Body of a rotary feedthrough: part of the vacuum wall, and carrier of the shaft's two bearings. Datum: its chamber-side end; lengths run toward the air.

- Flange: 16 mm bore, back face at 6.3. Six M4 nuts on a 27 mm circle, 7.7 across corners, turn behind it.
- Front bearing: 12.7 outside, 3.18 wide, stopped at 3.8. Load 176 N.
- Rear bearing: 19 outside, 6 wide, stopped at 31.2. Load 194 N.
- Closing plate: 20.97 across, 0.6 thick, underside at 40.2, joined gas-tight.
- Cover: 37 outside, 32.005 bore, foot at 31.1. Three M2.5 screws, 120 degrees apart, 7.1 above the foot, reach 13.25 from the axis.
- A 25 x 32 x 4 bearing turns just above 41.3. Only its outer ring may touch when pushed down.
- Leak below 1e-9 mbar l/s; gas behind both bearings must pump out.
- 500 a year.

Both bearings must be in line and the wall must be tight, so I make it in one piece, turned and bored from 304 bar.

The 15.97 mm nose slips into the flange. Its end is bored to 14.4 mm for 0.6 mm, leaving a lip 0.8 mm thick that melts easily and keeps the seam off the bearing seat. That seat is ground after welding. The neck is 19.05 mm, just inside the turning nuts, and runs into the shoulder with a 7 mm fillet.

Both seats are 0.01 mm under their bearings, for a light press. A 16.5 mm relief below the rear bearing opens a path for gas. The closing plate rests on a land only 0.3 mm wide, so a weld can fuse all of it.

The screw holes are blind, 3.5 mm deep, and stop more than 2 mm short of the vacuum. A 30 mm dish in the top leaves a narrow rim that meets only the outer ring.

The model, in FreeCAD:

```python
"""Housing."""

import math

import FreeCAD as App
import Part
from FreeCAD import Vector

BACK = 90
PLAY = 0.03  # a slip fit's clearance, off the shaft
GRIP = 0.01  # a pressed bearing ring's interference, against creep; shoulders hold it in place
BREAK = 0.2  # broken edges
FRONT_D = 12.7
REAR_D = 19
REAR_W = 6
MAIN_D = 32
FLANGE_T = 7.5
FLANGE_BORE = 16
RECESS_DEPTH = 1.2
NOSE_L = FLANGE_T - RECESS_DEPTH
NOSE_LIP_BORE, NOSE_LIP_L = 14.4, 0.6  # a weld lip keeps the flange's seam off the bearing's seat
NECK_D, NECK_L, NECK_FILLET = 19.05, 21, 7
BODY_D, SHOULDER_T, SHOULDER_CHAMFER = 37, 3.8, 0.8
SPIGOT_D, SPIGOT_L, DISH_D, DISH_DEPTH = MAIN_D - PLAY, 10.2, 30, 0.5  # the rim round the dish stops the 25 x 32 x 4 bearing
HOUSING_BORE, FRONT_SEAT = 11.5, 3.8
LAND_W, LAND_L = 0.3, 1  # the closing plate's seat, so narrow that the weld fuses all of it
REAR_SUNK, REAR_RELIEF_D, REAR_RELIEF = 3, 16.5, 1  # the rear bearing lies clear of that weld and pumps through
SHOULDER_TOP = NOSE_L + NECK_L + SHOULDER_T
HOUSING_L = SHOULDER_TOP + SPIGOT_L
BASE_D = 21
BASE_RIM = 0.6
BASE_AT = HOUSING_L - DISH_DEPTH - BASE_RIM
BASE_Z = RECESS_DEPTH + BASE_AT
REAR_BEARING_Z = BASE_Z - REAR_SUNK - REAR_W
SCREW_D = 2.5
SCREW_AT = 7.1
SCREW_TAP = 3.5
SCREW_ANGLES = [BACK + 120 * k for k in range(3)]


def rim(d, z):
    """The profile's point at a diameter and height."""
    return Vector(d / 2, 0, z)


def cross_hole(d, angle, z, r0, r1):
    a = math.radians(angle)
    outward = Vector(math.cos(a), math.sin(a), 0)
    return Part.makeCylinder(d / 2, r1 - r0, outward * r0 + Vector(0, 0, z), outward)


under, floor = NOSE_L + NECK_L, REAR_BEARING_Z - RECESS_DEPTH
front_d, rear_d = FRONT_D - GRIP, REAR_D - GRIP
land_d, land_z = BASE_D - 2 * LAND_W, BASE_AT - LAND_L

# half section, from the neck's fillet up the outside, down the bores and back up the nose
outline = Part.makePolygon([
    rim(NECK_D + 2 * NECK_FILLET, under),
    rim(BODY_D - 2 * SHOULDER_CHAMFER, under),
    rim(BODY_D, under + SHOULDER_CHAMFER),
    rim(BODY_D, SHOULDER_TOP),
    rim(SPIGOT_D, SHOULDER_TOP),
    rim(SPIGOT_D, HOUSING_L - BREAK),
    rim(SPIGOT_D - 2 * BREAK, HOUSING_L),
    rim(DISH_D, HOUSING_L),
    rim(DISH_D, HOUSING_L - DISH_DEPTH),
    rim(BASE_D, HOUSING_L - DISH_DEPTH),
    rim(BASE_D, BASE_AT),
    rim(land_d, BASE_AT),
    rim(land_d, land_z),
    rim(rear_d + 2 * BREAK, land_z),
    rim(rear_d, land_z - BREAK),
    rim(rear_d, floor),
    rim(REAR_RELIEF_D, floor),
    rim(REAR_RELIEF_D, floor - REAR_RELIEF),
    rim(HOUSING_BORE, floor - REAR_RELIEF),
    rim(HOUSING_BORE, FRONT_SEAT),
    rim(front_d, FRONT_SEAT),
    rim(front_d, NOSE_LIP_L + BREAK),
    rim(front_d + 2 * BREAK, NOSE_LIP_L),
    rim(NOSE_LIP_BORE, NOSE_LIP_L),
    rim(NOSE_LIP_BORE, 0),
    rim(FLANGE_BORE - PLAY, 0),
    rim(FLANGE_BORE - PLAY, NOSE_L),
    rim(NECK_D, NOSE_L),
    rim(NECK_D, under - NECK_FILLET),
])
k = NECK_FILLET * (1 - math.sqrt(0.5))
neck_fillet = Part.Arc(
    rim(NECK_D, under - NECK_FILLET),
    rim(NECK_D + 2 * k, under - k),
    rim(NECK_D + 2 * NECK_FILLET, under),
).toShape()
profile = Part.Face(Part.Wire(outline.Edges + [neck_fillet]))
housing = profile.revolve(Vector(0, 0, 0), Vector(0, 0, 1), 360)

for angle in SCREW_ANGLES:
    # runs 1 mm out past the spigot
    housing = housing.cut(
        cross_hole(SCREW_D, angle, SHOULDER_TOP + SCREW_AT, SPIGOT_D / 2 - SCREW_TAP, SPIGOT_D / 2 + 1))

result = housing
Part.show(result)
```
